- Carries nine pistons round the shaft of an axial piston pump. Heights run from its port face, which turns on a bronze valve plate with ports 8 mm wide on a 37 mm radius.
- Pistons: hardened steel, 19 mm, on a 37 mm radius, reaching 62 mm down from their balls' centres. These centres move between 72 and 96 mm.
- Shaft: external spline, 22 teeth, module 1.5, 25°, full from 70 to 98 mm.
- The pistons' side load, 11.5 kN, acts at 84 mm and must not tip the barrel.
- A 45 mm spring with washers inside, between 5 and 48 mm, presses the barrel on the plate. Its other end pushes a ball guide through three 3 mm pins on a 21.7 mm radius. The guide comes down to 75.8 mm, and its 40.4 mm bore leaves room for the barrel's end up to 90.3 mm.
- Case wall: 117 mm across.
- 250 bar, 2,200 rpm, mineral oil, -25 to 90 °C.
- 3,000 a year, at low cost.

Cost decides the material. Bronze bushes would add nine pieces to press in and bore, while hardened pistons can run straight in GJS-600 iron. The barrel is turned from cast bar, and its cylinders and port face are honed.

The thinnest cylinder wall, 4 mm toward the 47 mm spring bore, bears 25 × 9.5 / 4 = 59 MPa. The cylinders are 56 mm deep: the pistons stop 2 mm above the floor, and still have 29 mm of guidance when furthest out.

Each port is 8 x 18.5 mm, smaller than its cylinder. The 149 mm² of floor left round it lets the oil press the barrel down with 149 × 25 = 3.7 kN per loaded piston.

The side load acts 20 mm above the cylinder block. A slim sleeve therefore carries the spline up to 89.5 mm, 5.5 past the load, so that the shaft takes it without tipping the barrel off its plate. The spline runs right through for the broach. Three holes beside the sleeve pass the pins.

The model, in CadQuery:

```python
"""Barrel."""

import math
import cadquery as cq

LEAD_IN = 0.4
PISTONS = 9
BORE = 19
PITCH_R = 37
KIDNEY_W = 8
BARREL_R, BARREL_H, HUB_R, HUB_H, BORE_DEPTH, PORT_L = 51, 64, 25, 74, 56, 18.5
SLEEVE_R, SLEEVE_H = 20, 89.5  # it carries the spline up to the plane of the balls, so that their side load does not tip the barrel
SPRING_BORE, SPRING_ROOM, CLIP_Z = 47, 50, 3.5
HUB_SPLINE = (1.5, 22, 35.2, 31.5, 25)
SPLINE_PLAY = 0.1
HOLD_R = 21.7
HOLD_D = 3


def polar(r, angle):
    return r * math.cos(math.radians(angle)), r * math.sin(math.radians(angle))


def flank(spline, r, play=0):
    """Half the angle of an involute tooth at radius r."""
    module, teeth, angle = *spline[:2], math.radians(spline[4])
    pressure = math.acos(module * teeth / 2 * math.cos(angle) / r)
    return math.degrees((math.pi / 2 + play / module) / teeth + math.tan(angle) - angle - math.tan(pressure) + pressure)


def spline_points(spline, play=0):
    teeth, tip, root = spline[1:4]
    radii = [root / 2, (root + tip) / 4, tip / 2]
    tooth = [(r, -flank(spline, r, play)) for r in radii] + [(tip / 2, 0)] + [(r, flank(spline, r, play)) for r in reversed(radii)] + [(root / 2, 180 / teeth)]
    return [polar(r, a + 360 * k / teeth) for k in range(teeth) for r, a in tooth]


def spline_profile(spline, play=0):
    points = spline_points(spline, play)
    profile = cq.Workplane("XY").moveTo(*points[0])
    for k in range(0, len(points), 2):
        profile = profile.threePointArc(points[k + 1], points[(k + 2) % len(points)])
    return profile.close()


BARREL_GROOVE = (49.5, 1.85)

barrel = (
    cq.Workplane("XZ")
    .moveTo(0, SLEEVE_H)
    .lineTo(SLEEVE_R - 0.5, SLEEVE_H)
    .lineTo(SLEEVE_R, SLEEVE_H - 0.5)
    .lineTo(SLEEVE_R, HUB_H + 0.9)
    .radiusArc((SLEEVE_R + 0.9, HUB_H), -0.9)
    .lineTo(HUB_R - 1, HUB_H)
    .lineTo(HUB_R, HUB_H - 1)
    .lineTo(HUB_R, BARREL_H + 0.9)
    .radiusArc((HUB_R + 0.9, BARREL_H), -0.9)
    .lineTo(BARREL_R - 1, BARREL_H)
    .lineTo(BARREL_R, BARREL_H - 1)
    .lineTo(BARREL_R, 1)
    .lineTo(BARREL_R - 1, 0)
    .lineTo(0, 0)
    .close()
    .revolve(360, (0, 0), (0, 1))
)

# spring room and the groove of its clip
barrel = barrel.cut(cq.Workplane("XY").circle(SPRING_BORE / 2).extrude(SPRING_ROOM))
barrel = barrel.cut(cq.Workplane("XY", origin=(0, 0, CLIP_Z)).circle(BARREL_GROOVE[0] / 2).extrude(BARREL_GROOVE[1]))

# hub spline and hold-down holes
barrel = barrel.cut(spline_profile(HUB_SPLINE, SPLINE_PLAY).extrude(SLEEVE_H))
barrel = barrel.cut(cq.Workplane("XY").polarArray(HOLD_R, 90, 360, 3).circle(HOLD_D / 2 + 0.1).extrude(SLEEVE_H))

# piston bores with their lead-in
barrel = (
    barrel.copyWorkplane(cq.Workplane("XY", origin=(0, 0, BARREL_H)))
    .polarArray(PITCH_R, 90, 360, PISTONS)
    .cskHole(BORE, BORE + 2 * LEAD_IN, 90, BORE_DEPTH)
)

# ports
ports = (
    cq.Workplane("XY")
    .polarArray(PITCH_R, 90, 360, PISTONS)
    .slot2D(PORT_L, KIDNEY_W, 90)
    .extrude(BARREL_H - BORE_DEPTH + 1)
)

result = barrel.cut(ports)
```
